- One of two side arms that carry a steadying plate below a nutrunner; each product has one left and one right.
- Datum: centre of the robot's tool flange; x forward, z up. The arm's mid-plane is at y = 39 or −39.
- Behind it: a bracket face at x = 18, reaching down to z = −105.5. M5 screws come through at z = −55 and −72 and reach 9 mm past the face.
- Below it: the steadying plate's top at z = −136. M5 screws come up at x = 45 and 67 and reach 9 mm past that face.
- Between the pair: the tool, up to 40 mm across, on an axis at z = −106. It is put in from below.
- A clamp block fills the space behind x = 18 below the bracket, and must stay free to close.
- Load at the lower edge: 590 N along x with 180 N sideways, either way.
- 1200 a year. Indoors, splashes.

The load enters at the bottom edge and leaves through the back, so the shape is a bent arm with a threaded edge at each end. It is symmetrical about its mid-plane, and one part serves both sides.

I take 12 mm 6061-T6 plate. An M5 thread in its edge keeps 3.5 mm on each side, and 11 mm of thread takes the 9 mm of screw. Between the pair, 66 mm stay open for the 40 mm tool.

Below z = −84 the arm steps forward to x = 36, 18 mm clear of the clamp block. The inner corner this makes has a 14 mm radius, because the narrowest section, about 31 mm, starts there. The 590 N acts some 59 mm below its middle and gives 18 MPa; the 180 N sideways adds about 14. That is far below yield.

The outline is milled from plate and the two edges are tapped. Black anodising follows.

CAD program (CadQuery, mm):

```python
"""Gusset. X and Z are measured from the centre of the tool flange. The mid-plane is drawn at y = 0, and stands at y = 39 or -39 in the product."""

import math
import cadquery as cq

PITCH = {2: 0.4, 2.5: 0.45, 3: 0.5, 4: 0.7, 5: 0.8, 6: 1, 8: 1.25}
DRILL_POINT = 118


def tan(degrees):
    return math.tan(math.radians(degrees))


BRACKET_FRONT = 18
GUSSET_THREAD = (5, 11)
SHELF_TOP = -136
GUSSET_THICK, GUSSET_REACH = 12, 76
GUSSET = [(BRACKET_FRONT, -46), (34, -46), (GUSSET_REACH, -88), (GUSSET_REACH, SHELF_TOP), (36, SHELF_TOP), (36, -84), (BRACKET_FRONT, -84)]
GUSSET_COVE = 14
GUSSET_SCREW_Z, SHELF_SCREW_X = (-55, -72), (45, 67)


def drill_depth(d, deep):
    return round(deep + 2 * PITCH[d], 1)


def tapped_hole(d, deep):
    """A blind thread from z = 0 down, with the drilled hole under it."""
    core, drilled = (d - PITCH[d]) / 2, drill_depth(d, deep)
    return (
        cq.Workplane("XZ")
        .polyline([(0, 0), (d / 2, 0), (d / 2, -deep), (core, -deep), (core, -drilled), (0, -drilled - core / tan(DRILL_POINT / 2))])
        .close()
        .revolve(360, (0, 0, 0), (0, 1, 0))
    )


cove_x, cove_z = GUSSET[-2]
gusset = (
    cq.Workplane("XZ")
    .polyline(GUSSET)
    .close()
    .extrude(GUSSET_THICK / 2, both=True)
    .edges(cq.selectors.NearestToPointSelector((cove_x, 0, cove_z)))
    .fillet(GUSSET_COVE)
)

screws = [cq.Location((BRACKET_FRONT, 0, z), (0, 1, 0), -90) for z in GUSSET_SCREW_Z]
screws += [cq.Location((x, 0, SHELF_TOP), (1, 0, 0), 180) for x in SHELF_SCREW_X]
hole = tapped_hole(*GUSSET_THREAD).val()
for screw in screws:
    gusset = gusset.cut(cq.Workplane(obj=hole.moved(screw)))

result = gusset
```
